A carriage of about 420 kg runs at 0.41 m/s between polyurethane buffers at both ends of its travel. It needs something to hit them with, on each side.

You have the underside of the carriage's cross beam to work from. The beam is 50.8 wide in the direction of travel. The buffers are 50 in diameter, with their axis 34.7 below that underside. The beam ends 28 mm outboard of the axis, and a fixed guide beam's face stands 48 mm outboard of it. At either working end the buffer's face is 40.4 mm from the beam's middle; I want 10 to 20 mm of free way there. Buffer and motor together push with up to 3 kN. It gets hit from both directions. 80 a year.

Since it is struck from both sides, the part should have two equal flat faces. A piece of 50.8 mm square tube, hung upright under the beam, gives them without any machining. It matches the beam's width, so the welds lie flush, and its faces leave 40.4 - 25.4 = 15 mm of free way at each end.

The buffer's lower edge is 59.7 mm below the beam, so a length of 62 covers its whole face. Sideways the tube covers it too, and keeps 23 mm from the guide beam.

With a 3 mm wall the modulus is about 8,300 mm³. A push of 3 kN at 34.7 mm makes 104 N m at the weld, or 13 MPa. The piece is S235, sawn, tumbled and painted with the carriage.

CAD program (build123d, mm):

```python
"""Striker."""

from collections import namedtuple
from build123d import *

Section = namedtuple("Section", "w h wall")  # outside width and height, wall thickness
CORNER = 1.5  # a tube's outside corner radius, in walls
SQUARE = Section(50.8, 50.8, 3)
STRIKER_L = 62
UPRIGHT = Plane.XY


def hollow(section, plane):
    """A tube's section about the plane's origin."""
    with BuildSketch(plane) as outline:
        RectangleRounded(section.w, section.h, CORNER * section.wall)
        RectangleRounded(section.w - 2 * section.wall, section.h - 2 * section.wall, (CORNER - 1) * section.wall, mode=Mode.SUBTRACT)
    return outline.sketch


with BuildPart() as striker:
    extrude(hollow(SQUARE, UPRIGHT), -STRIKER_L)

result = striker.part
```
